Four copper fingers in a row press on a flat stab. One stiff saddle loads them all, so a finger that is slightly thin would hang loose. A spring on top of the saddle must give each finger a push of its own, about 10 N near its nose. Datum: the middle of the saddle's top face, y toward the nose, in mm.

- The saddle reaches from y −12 to 12. An M8 bolt passes through its middle, and a coil spring 16 in diameter clamps the stack.
- The fingers are 6.35 wide, at x ±7.7 and ±14.3.
- Their backs slope from 0.3 below the datum at y 16 to 4.3 below it at y 62.
- Fingers must rock independently.
- Parts stand in air at 40 °C, beside copper carrying 720 A.
- Each contactor has six rows, which makes 2,400 a year.

One strip with four tongues loads four fingers and needs no fastener beyond the bolt already there. It is cut by laser from hard 301 strip, 0.91 mm thick, which is springy as delivered and does not rust.

The tongues are 5.2 mm wide, narrower than the fingers, with 1.4 mm slits between the outer pairs, so each bends alone. The slits start at y 10, just inside the saddle's edge. A wider gap in the middle follows the fingers' spacing.

The strip lies flat to y 24, then bends down to meet the backs at y 46, close to the noses, where a push helps contact most.

Before fitting, the tongues are bent 3 mm further than they sit. From the coil spring's rim they are 38 mm long, which gives 190,000 × 5.2 × 0.91³ × 3 / (4 × 38³) = 10 N each. In the opposite row the bolt's smaller head holds the leaf, and it is about 9 N.

The 8.4 mm hole centres the leaf on the M8 bolt, but does not keep it from turning. A turn of just over 1° would lay two of the tongues on the next fingers too, so the leaf's rear edge is held flush with the saddle's while the nut is tightened.

CAD program (build123d, mm):

```python
"""Finger leaf. Lies on the saddle at z = 0, with a tongue on each finger's back, so that all four bear on the stab."""

import math
from build123d import *

THIN = 2.28
FINGER_X = (7.7, 14.3)
FINGER_BACK = 15
FINGER_H = 17
FINGER_L = (22, 62)
FINGER_SHOULDER, FINGER_NOSE_H = 16, 13  # its back slopes from the one to the other
LEAF_T = 0.91
LEAF_R = 4
LEAF_KNEE = 24
LEAF_TIP = 46
LEAF_TONGUE = 5.2
SADDLE_W = 24
CLAMP_HOLE = 8.4
RIGHT = (1, 0, 0)
UP = (0, 0, 1)
SIDES = (-1, 1)
ON_FLOOR = (Align.CENTER, Align.CENTER, Align.MIN)


def sin(degrees):
    return math.sin(math.radians(degrees))


def cos(degrees):
    return math.cos(math.radians(degrees))


def outline(corners):
    """A flat face through corners (u, v), or (u, v, radius) where they are rounded."""
    points, turns, edges = [Vector(c[0], c[1]) for c in corners], [], []
    for k, (corner, point) in enumerate(zip(corners, points)):
        radius = corner[2] if len(corner) > 2 else 0
        back, on = (points[k - 1] - point).normalized(), (points[(k + 1) % len(points)] - point).normalized()
        half = back.get_angle(on) / 2
        run = radius * cos(half) / sin(half) if radius else 0
        turns.append((point + back * run, point + (back + on).normalized() * (radius / sin(half) - radius) if radius else None, point + on * run))
    for (start, middle, end), (following, _, _) in zip(turns, turns[1:] + turns[:1]):
        if middle is not None:
            edges.append(Edge.make_three_point_arc(start, middle, end))
        if (following - end).length > 1e-6:
            edges.append(Edge.make_line(end, following))
    face = Face(Wire(edges))
    return face if face.normal_at().Z > 0 else -face


def folded(path, thickness, radius):
    """The corners of a bent strip's section: path runs along one face, with the metal on its left; a point may carry its own inside radius."""
    points = [Vector(p[0], p[1]) for p in path]
    ways = [(b - a).normalized() for a, b in zip(points, points[1:])]
    lefts = [Vector(-way.Y, way.X) for way in ways]
    near, far = [], []
    for k, point in enumerate(points):
        before, after = lefts[max(k - 1, 0)], lefts[min(k, len(lefts) - 1)]
        across = point + (before + after) * (thickness / (1 + before.dot(after)))
        turn, inside = before.cross(after).Z, path[k][2] if len(path[k]) > 2 else radius
        radii = (0, 0) if abs(turn) < 1e-9 else (inside + thickness, inside) if turn > 0 else (inside, inside + thickness)
        near.append((point.X, point.Y, radii[0]))
        far.append((across.X, across.Y, radii[1]))
    return near + far[::-1]


def rectangle(u, v, radius=0):
    """The corners of a rectangle from u[0] to u[1] and v[0] to v[1]."""
    return [(u[0], v[0], radius), (u[1], v[0], radius), (u[1], v[1], radius), (u[0], v[1], radius)]


def about(size, middle=0):
    return middle - size / 2, middle + size / 2


def along_x(corners, x, mode=Mode.ADD):
    """Extrudes a sketch in y, z from x[0] to x[1]."""
    extrude(Plane.YZ.offset(x[0]) * outline(corners), amount=x[1] - x[0], dir=RIGHT, mode=mode)


def along_z(corners, z, mode=Mode.ADD):
    """Extrudes a sketch in x, y from z[0] to z[1]."""
    extrude(Plane.XY.offset(z[0]) * outline(corners), amount=z[1] - z[0], dir=UP, mode=mode)


def facing(point, way):
    """A place at the point whose z points that way."""
    return Plane(origin=point, z_dir=way).location


def bosses(diameter, length, way, points, mode=Mode.ADD):
    with Locations(*[facing(point, way) for point in points]):
        Cylinder(diameter / 2, length, align=ON_FLOOR, mode=mode)


def holes(diameter, depth, way, points):
    bosses(diameter, depth, way, points, Mode.SUBTRACT)


back = FINGER_H - (FINGER_H - FINGER_NOSE_H) * (LEAF_TIP - FINGER_SHOULDER) / (FINGER_L[1] - FINGER_SHOULDER)
tongues = sorted(s * x for s in SIDES for x in FINGER_X)
with BuildPart() as leaf:
    along_x(folded([(-SADDLE_W / 2, 0), (LEAF_KNEE, 0), (LEAF_TIP, back - FINGER_BACK - THIN)], LEAF_T, LEAF_R), about(2 * FINGER_X[1] + LEAF_TONGUE))
    for left, right in zip(tongues, tongues[1:]):
        along_z(rectangle((left + LEAF_TONGUE / 2, right - LEAF_TONGUE / 2), (SADDLE_W / 2 - 2, FINGER_L[1]), 0.6), about(FINGER_H), Mode.SUBTRACT)
    holes(CLAMP_HOLE, LEAF_T, UP, [(0, 0, 0)])

result = leaf.part
```
